The first arm hangs from the J1 reducer by this part, which also closes the greased reducer from below. Heights are in mm from the reducer's output face, up positive.

- Output ring: Ø114 outside, twelve M4 threads on 105, a 91 x 1 O-ring in its face.
- Fixed ring around it: Ø142, screw heads down to +10. Fixed housing: Ø152, ends at +19.5.
- Spinning Ø40 input shaft: ends at -17. Its 40 x 52 x 7 bearing starts at -2, with a 0.5 shim and a 40 x 50 x 5 lip seal below.
- Arm: top face at -39.5, Ø60 bore, six M6 screws from below on 74, 4 mm dowel at radius 37.
- Cable-pipe ring: seats from below at -30, Ø34 hub, three M3 on 43.
- Setting block: two M3 from the side, 14 apart, at +12.5; its middle lies 7° anticlockwise from the arm's dowel, seen from above.
- Holding fixture: a clocking pin and a drive pin from below at radius 63, in 6 and 9 mm holes; the drive pin lies in line with the arm's dowel, the clocking pin 50° clockwise from it, seen from above.

Grease must drain sideways. Worst tilt is 510 N m; torque is 100 N m, or 135 in a crash. We build 400 a year.

Bearing, reducer and arm must share one axis, so this is a turned 6061 part, with the reducer's pilot and the bearing seat cut in one chucking.

A Ø152 skirt surrounds the fixed ring with 1 mm of radial clearance. It stops 1 mm below the housing, and its floor lies 1 mm under the fixed screw heads. Below, the body narrows to Ø92, so the twelve M4 screws can enter from underneath through an 8.5 mm flange. In tilt the most loaded one sees 4 × 510 / (12 × 0.105) = 1.6 kN.

At its lower end the Ø92 body has a Ø54 recess for the pipe ring. Its section modulus there is 67,000 mm³, so 510 N m gives about 8 MPa before the screw holes are counted. A Ø59.96 spigot centres the arm, and six M6 threads, 14 mm deep, hold it.

Two drillings lead from the recess under the reducer to an M6 drain thread in the side. Two M4 jacking threads part the neck from the reducer.

CAD program (CadQuery, mm):

```python
"""J1 neck; z = 0 is the reducer's seat, 42 mm above the output face from which the brief measures."""

import math
import cadquery as cq

PITCH = {3: 0.5, 4: 0.7, 5: 0.8, 6: 1, 8: 1.25}
CLEAR = {3: 3.4, 4: 4.5, 5: 5.5, 6: 6.6, 8: 9}
PLAY = 0.04  # comes off every spigot
LEAD_IN = 0.5
JIG_TIP = 0.3  # the point of a 118 degree drill, in diameters
DOWEL_L = 12
DOWEL_TIGHT = 3.98


def around(r, angles):
    return [(r * math.cos(math.radians(a)), r * math.sin(math.radians(a))) for a in angles]


def circle(pcd, count, start=0):
    return around(pcd / 2, [start + k * 360 / count for k in range(count)])


def rim(d, angle, z):
    """A plane on the rim of a ring of diameter d, looking in at the axis."""
    (x, y), (c, s) = around(d / 2, [angle])[0], around(1, [angle])[0]
    return cq.Plane(origin=(x, y, z), xDir=(-s, c, 0), normal=(-c, -s, 0))


def level(z):
    """A plane on a face that looks down, with the material above it."""
    return cq.Plane(origin=(0, 0, z), xDir=(1, 0, 0), normal=(0, 0, 1))


def chamfered(profile):
    """A turned section, (diameter, z) or (diameter, z, chamfer), as plain (radius, z) points."""
    points, plain = [cq.Vector(p[0] / 2, p[1]) for p in profile], []
    for k, p in enumerate(profile):
        sides = (points[k - 1], points[(k + 1) % len(points)])
        plain += [points[k] + (q - points[k]).normalized() * p[2] for q in sides] if len(p) > 2 else [points[k]]
    return [(p.x, p.y) for p in plain]


def turned(points):
    return cq.Workplane("XZ").polyline(points).close().revolve(360, (0, 0), (0, 1))


def tap_drill(kind, d, depth):
    """Diameter and depth of the hole that is drilled first."""
    if kind == "tap":
        return d - PITCH[d], depth + 2.5 * PITCH[d]
    return (d - 0.2, depth + 1) if kind == "ream" else (d, depth)


def blind(plane, points, kind, d, depth, tip=0.18):
    """Blind holes from a plane that looks into the material; tip is the drill's point, in diameters."""
    core, deep = tap_drill(kind, d, depth)
    pilot = [(core / 2, depth), (core / 2, deep)] if kind != "drill" else []
    cutter = turned([(0, 0), (d / 2, 0), (d / 2, depth), *pilot, (0, deep + tip * core)]).val()
    return cq.Workplane(plane).pushPoints(points).eachpoint(lambda loc: cutter.moved(loc), True)


def through(plane, points, d, depth):
    return cq.Workplane(plane).pushPoints(points).circle(d / 2).extrude(depth)


class J1:
    """A hat-type strain wave reducer and its input shaft; z = 0 is the reducer's seat, and it hangs below."""
    od = 142
    ring = 27  # depth of the outer ring
    depth = 42  # to the output face
    pilot = 114
    cup = 81  # flexspline
    outer_m = 5
    inner_pcd = 105
    journal = 40


GEAR_SCREWS = 12
INNER_M = 4
BEARING_W, BEARING_RISE = 7, 12  # 6808: width, outside less bore
SEAT_PLAY = 0.01
SHIM = 0.5  # under the lower bearing, chosen for 0.05 of end play
SEAL_RISE = 10
SEAL_ROOM = 6
CLIP_ROOM = 2
GREASE_M, GREASE_THREAD, GREASE_WAY, GREASE_RISER = 6, 7.5, 3, 4  # the drain's thread and its depth; diameters of the passage and the riser
MARK = (3, 0.3)


def bearing_stack(g, z, way, shim=0):
    """The stepped bore for a ball bearing and, beyond it, a lip seal, from z on."""
    bearing, seal, step = g.journal + BEARING_RISE + SEAT_PLAY, g.journal + SEAL_RISE, z + way * (BEARING_W + shim)
    return [(bearing, z, LEAD_IN), (bearing, step), (seal, step, 0.2), (seal, step + way * SEAL_ROOM), (g.journal + 2, step + way * SEAL_ROOM)]


def output_seat(g, seat):
    """From the skirt inward: room for the fixed screws' heads, pilot for the circular spline, room for the circlip, bearing and seal."""
    floor, face = seat - g.ring - g.outer_m - 1, seat - g.depth
    return [(g.od + 2, floor), (g.pilot, floor, LEAD_IN), (g.pilot, face), (g.cup - 1, face), (g.cup - 1, face - CLIP_ROOM), *bearing_stack(g, face - CLIP_ROOM, -1, SHIM)]


def grease_port(d, angle, z, r, face):
    """A thread in a ring's rim, and the two drillings that lead from it to the face above that the grease lies on, at the radius r."""
    top = cq.Plane(origin=(*around(r, [angle])[0], face), xDir=(1, 0, 0), normal=(0, 0, -1))
    return [blind(rim(d, angle, z), [(0, 0)], "tap", GREASE_M, GREASE_THREAD, JIG_TIP),
            blind(rim(d, angle, z), [(0, 0)], "drill", GREASE_WAY, d / 2 - r, JIG_TIP),
            blind(top, [(0, 0)], "drill", GREASE_RISER, face - z + GREASE_RISER / 2, JIG_TIP)]


J1_RING_D = 152
J1_RING_Z = -22.5
RUNNING_GAP = 1
J1_SEAT = 0
NECK_STEP_Z, NECK_FLANGE_D, NECK_FLANGE_Z, NECK_D, NECK_Z = -35.5, 144, -50.5, 92, -81.5
NECK_SPIGOT, NECK_SPIGOT_L, NECK_ROOM, NECK_FLOOR, NECK_PCD = 60, 4, 54, -72, 74
NECK_BOLTS, NECK_DOWEL = circle(NECK_PCD, 6, 30), [(NECK_PCD / 2, 0)]
J1_RING_HUB, J1_RING_PCD = 34, 43  # locating ring of the cable pipe
BLOCK_SCREW_Y = 7
BLOCK_ANGLE = 7
NECK_TOP, J1_FACE = J1_RING_Z - RUNNING_GAP, J1_SEAT - J1.depth
J1_NECK = [(J1_RING_D, NECK_TOP, LEAD_IN), (J1.od + 2, NECK_TOP, LEAD_IN), *output_seat(J1, J1_SEAT),
           (J1.journal + 2, J1_FACE - 19), (J1_RING_HUB, J1_FACE - 19), (J1_RING_HUB, NECK_FLOOR, LEAD_IN), (NECK_ROOM, NECK_FLOOR), (NECK_ROOM, NECK_Z - NECK_SPIGOT_L, 1),
           (NECK_SPIGOT - PLAY, NECK_Z - NECK_SPIGOT_L, LEAD_IN), (NECK_SPIGOT - PLAY, NECK_Z), (NECK_D, NECK_Z, LEAD_IN), (NECK_D, NECK_FLANGE_Z),
           (NECK_FLANGE_D, NECK_FLANGE_Z, LEAD_IN), (NECK_FLANGE_D, NECK_STEP_Z), (J1_RING_D, NECK_STEP_Z, LEAD_IN)]
BLOCK_Z = (NECK_TOP + NECK_STEP_Z) / 2

flange = level(NECK_FLANGE_Z)
holes = [
    # circular spline screws
    through(flange, circle(J1.inner_pcd, GEAR_SCREWS), CLEAR[INNER_M], J1_FACE - NECK_FLANGE_Z),
    # arm screws
    blind(level(NECK_Z), NECK_BOLTS, "tap", 6, 14),
    # arm dowel
    blind(level(NECK_Z), NECK_DOWEL, "ream", DOWEL_TIGHT, DOWEL_L / 2),
    # locating ring screws
    blind(level(NECK_FLOOR), circle(J1_RING_PCD, 3), "tap", 3, 6.5),
    # holding fixture's clocking pin
    blind(flange, around(63, [-50]), "drill", 6, 10),
    # holding fixture's drive pin
    blind(flange, around(63, [0]), "drill", 9, 10),
    # jacking threads
    through(flange, circle(J1.inner_pcd, 2, 45), 4, J1_FACE - NECK_FLANGE_Z),
    # block screws
    through(rim(J1_RING_D, BLOCK_ANGLE, BLOCK_Z), [(-BLOCK_SCREW_Y, 0), (BLOCK_SCREW_Y, 0)], 3, 5),
    # grease drain
    *grease_port(NECK_D, 105, -58, 33, J1_FACE - CLIP_ROOM),
    # index mark
    blind(rim(J1_RING_D, 90, NECK_TOP - 4.5), [(0, 0)], "drill", *MARK, JIG_TIP),
]

neck = turned(chamfered(J1_NECK))
for hole in holes:
    neck = neck.cut(hole)

result = neck
```
